A shaft is needed to carry an underwater vehicle's vertical propeller on a motor that is sold without one. Zero is the motor's mounting face, up positive.

- **Motor bell:** 5 mm bore from −26 to −18 mm, with three M3 set screws at −23.5 mm. Its hub bears on the lower bearing.
- **Bearings:** two 685 (5 mm bore), from −18 to −13 and −3 to +2 mm. A preload spring, 0.2 mm high as fitted, lies on the upper one; the shaft must press it down.
- **Fixed sleeve:** 6 mm bore from +4.5 mm up to the seal.
- **Seal:** from +18 to +38 mm, with lips for a 4 mm shaft.
- **Propeller collet:** 4.00 mm bore, from +39 to +52 mm, slid on by hand.

Peak torque is 0.25 N m. Propeller and water pressure push down with up to 63 N. The upper end runs in salt water. 300 a year.

Seal and propeller run in salt water, so the shaft is 316. I make it in one piece, 78 mm long, from ground bar: no coupling can then run out between bearings and seal.

It is 5 mm across through bell and bearings. From +14 mm up it is ground to 3.98 mm, so the collet slides on and the lips get a smooth track. There the peak torque gives 20 MPa of shear.

A groove with a 4 mm floor starts at +2.15 mm, just above the upper bearing, for a retaining clip. The clip holds the spring down and passes the 63 N into the bearing: about 12 MPa on the groove's shoulder, as the clip is open on one side.

At the lower end is a flat 0.5 mm deep and 5 mm long, and one set screw stands on it, so the bell can't slip round. The ends have 0.4 mm chamfers that help the shaft through bearings and seal lips.

CAD program (FreeCAD, mm):

```python
"""Vertical shaft."""

import FreeCAD as App
import Part
from FreeCAD import Vector

EDGE = 0.4  # edge break
GLAND_SEAT_Z = 48
GLAND_H = 9
MOTOR_PILOT_H = 2
SHAFT_D = 5
SHAFT_FLAT = 0.5
TRACK_D = 4  # the size of shaft that seals and collets take
GROUND_D = TRACK_D - 0.02  # the shaft there, so that its collet slides on by hand
CARTRIDGE_L = 13
COLLET_GRIP = 13
PROP_GAP = 1  # each collet stands so near its cartridge that this can't leave its seat
V_FACE_Z = 32
V_MOTOR_L = 26
V_HUB_L = 5
WAVE_H, CLIP_PLAY = 0.2, 0.05  # the wave washer as fitted: the sea presses it flat, and it then carries the shaft
CLIP_AT, CLIP_GROOVE_D, CLIP_GROOVE_W = MOTOR_PILOT_H + WAVE_H - CLIP_PLAY, 4, 0.75  # DIN 6799
V_COLLET_Z = GLAND_SEAT_Z + GLAND_H + CARTRIDGE_L + PROP_GAP
V_SHAFT_TOP, V_TRACK_AT = V_COLLET_Z + COLLET_GRIP - V_FACE_Z, 14


def half_section(*corners):
    """Half the section of a round piece, through corners (diameter, z)."""
    points = [Vector(d / 2, 0, z) for d, z in corners]
    return Part.Face(Part.makePolygon(points + points[:1]))


def groove(d, floor, middle, width):
    """The corners of a groove in a diameter, in the order of rising z."""
    return (d, middle - width / 2), (floor, middle - width / 2), (floor, middle + width / 2), (d, middle + width / 2)


shaft = half_section(
    (0, -V_MOTOR_L), (SHAFT_D - 2 * EDGE, -V_MOTOR_L), (SHAFT_D, -V_MOTOR_L + EDGE),
    *groove(SHAFT_D, CLIP_GROOVE_D, CLIP_AT + CLIP_GROOVE_W / 2, CLIP_GROOVE_W),
    (SHAFT_D, V_TRACK_AT), (GROUND_D, V_TRACK_AT),
    (GROUND_D, V_SHAFT_TOP - EDGE), (GROUND_D - 2 * EDGE, V_SHAFT_TOP), (0, V_SHAFT_TOP),
).revolve(Vector(0, 0, 0), Vector(0, 0, 1), 360)
shaft = shaft.cut(Part.makeBox(2 * SHAFT_FLAT, SHAFT_D, V_HUB_L,
                               Vector(SHAFT_D / 2 - SHAFT_FLAT, -SHAFT_D / 2, -V_MOTOR_L)))

result = shaft
Part.show(result)
```
